From an immersed pump, liquid has to reach a hose nozzle on the right of the unit's head. This tube carries it.

Datum: underside of the pump's cover, on the outlet's vertical axis.
- Pump cover: 3 mm thick, 9.7 mm hole on the axis.
- Bath roof: from 121 to 122.5 mm up, with another 9.7 mm hole on the axis. The tube is joined to both plates, which are 304.
- Nozzle: axis level, 157 mm up, pointing right. Its socket is 9.6 mm across and 4 mm deep, with its mouth 67 mm from the datum axis.
- Motor: its underside is 161.7 mm up and reaches 7.5 mm right of the axis. Above 126.7 mm the tube wears a 6 mm foam sleeve, which must clear the motor.

8 L/min of water or glycol at 0.2 bar, -20 to +120 °C. 1,500 a year.

One piece of tube with a single bend does the job and leaves no joint between the bath's roof and the nozzle. It is 304, to weld to the plates and withstand hot glycol.

The holes and the socket ask for an outside diameter of 9.525 mm. With a 1 mm wall the bore is 7.5 mm, and 8 L/min flows at 3.0 m/s.

The bend's radius is set by the motor. At 30 mm, the sleeve's top at the motor's edge is 161.0 mm up, 0.7 mm below it. A tighter 18 mm bend rises sooner: there the sleeve would reach 165.8 mm and foul the motor.

The upright starts level with the cover's underside and runs straight for 127 mm, through both plates. After the bend, 41 mm of straight tube leads to the nozzle, of which the last 4 mm enter the socket. The straight ends also give the bender enough to grip.

The model, in FreeCAD:

```python
"""Supply tube, in the whole unit's coordinates: x to the right, z up, the brief's datum at (29, 71, 254)."""

import FreeCAD as App
import Part
from FreeCAD import Vector

PUMP_TUBE = (9.525, 1)
SUPPLY_R = 30
COVER_Z = 254
SUPPLY = (29, 71)
NOZZLE_Z = 411
NOZZLE_TIP = 130
NOZZLE_L = 34
NOZZLE_SOCKET = 4
NOZZLE_X = NOZZLE_TIP - NOZZLE_L
SUPPLY_WAY = [(*SUPPLY, COVER_Z), (*SUPPLY, NOZZLE_Z), (NOZZLE_X + NOZZLE_SOCKET, SUPPLY[1], NOZZLE_Z)]

start, corner, end = [Vector(*point) for point in SUPPLY_WAY]
d, wall = PUMP_TUBE


def disc(radius):
    """Round face at the start of the way."""
    return Part.Face(Part.Wire(Part.makeCircle(radius, start)))


ring = disc(d / 2).cut(disc(d / 2 - wall)).Faces[0]

# Upright length
rise = Vector(0, 0, corner.z - SUPPLY_R - start.z)
upright = ring.extrude(rise)

# Quarter bend towards the nozzle
bend_centre = corner + Vector(SUPPLY_R, 0, -SUPPLY_R)
bend_ring = ring.translated(rise)
bend = bend_ring.revolve(bend_centre, Vector(0, 1, 0), 90)

# Level length into the nozzle socket
level_ring = bend_ring.rotated(bend_centre, Vector(0, 1, 0), 90)
level = level_ring.extrude(Vector(end.x - bend_centre.x, 0, 0))

result = upright.multiFuse([bend, level]).removeSplitter()
Part.show(result)
```
